Two ball bearings, 120 × 150 × 16, carry a wheel hub on a fixed axle of 119.975 mm. Their outer rings seat against both sides of a shoulder in the hub, 30 mm long within 0.025 and 144 in the bore. A nut pushes both inner rings towards a collar with 12 kN.

What's missing is the piece between the inner rings. It must carry the nut's force, so that none of it passes through the balls, and it must keep the bearings free of preload. It stands still while the hub turns round it. The inner rings are 130 across at their shoulders, and the cages begin at 132. It runs in grease and gets warm with the axle. One per wheel, 1,000 wheels a year.

Length is the whole job. The piece is 30 mm long, like the hub's shoulder, and held within 0.025. A piece clearly shorter or longer than the shoulder would use up the bearings' end play and load the balls sideways.

Mild steel is enough: inside the chamfers the end faces measure 121.8 by 126.4, so the pressure there is 12,000 / 897 = 13 MPa. I turn and part it from tube, then grind both faces, which gives the length and keeps them parallel.

The bore of 120.2 slides over the axle without locating on it. The outside of 127 stays below the inner rings' shoulders at 130, so it can't touch the cages. Chamfers of 0.8 in the bore ease it onto the axle, and 0.3 outside takes off the burr. Both ends are alike, so it can't be fitted the wrong way round.

The part in FreeCAD (millimetres):

```python
"""Bearing spacer."""

import FreeCAD as App
import Part
from FreeCAD import Vector

SPACER_BORE, SPACER_D = 120.2, 127
HUB_SHOULDER = 30
SPACER_SECTION = [(SPACER_BORE, 0, 0.8), (SPACER_D, 0, 0.3), (SPACER_D, HUB_SHOULDER, 0.3), (SPACER_BORE, HUB_SHOULDER, 0.8)]


def outline(section):
    """A half section as (radius, station), with its chamfers cut."""
    corners, points = [Vector(p[0] / 2, 0, p[1]) for p in section], []
    for k, (corner, p) in enumerate(zip(corners, section)):
        if len(p) > 2:
            points += [corner + (corners[(k + step) % len(corners)] - corner).normalize() * p[2] for step in (-1, 1)]
        else:
            points.append(corner)
    return points


def half_section(section):
    points = outline(section)
    return Part.Face(Part.makePolygon(points + [points[0]]))


spacer = half_section(SPACER_SECTION).revolve(Vector(0, 0, 0), Vector(0, 0, 1), 360)

result = spacer
Part.show(result)
```
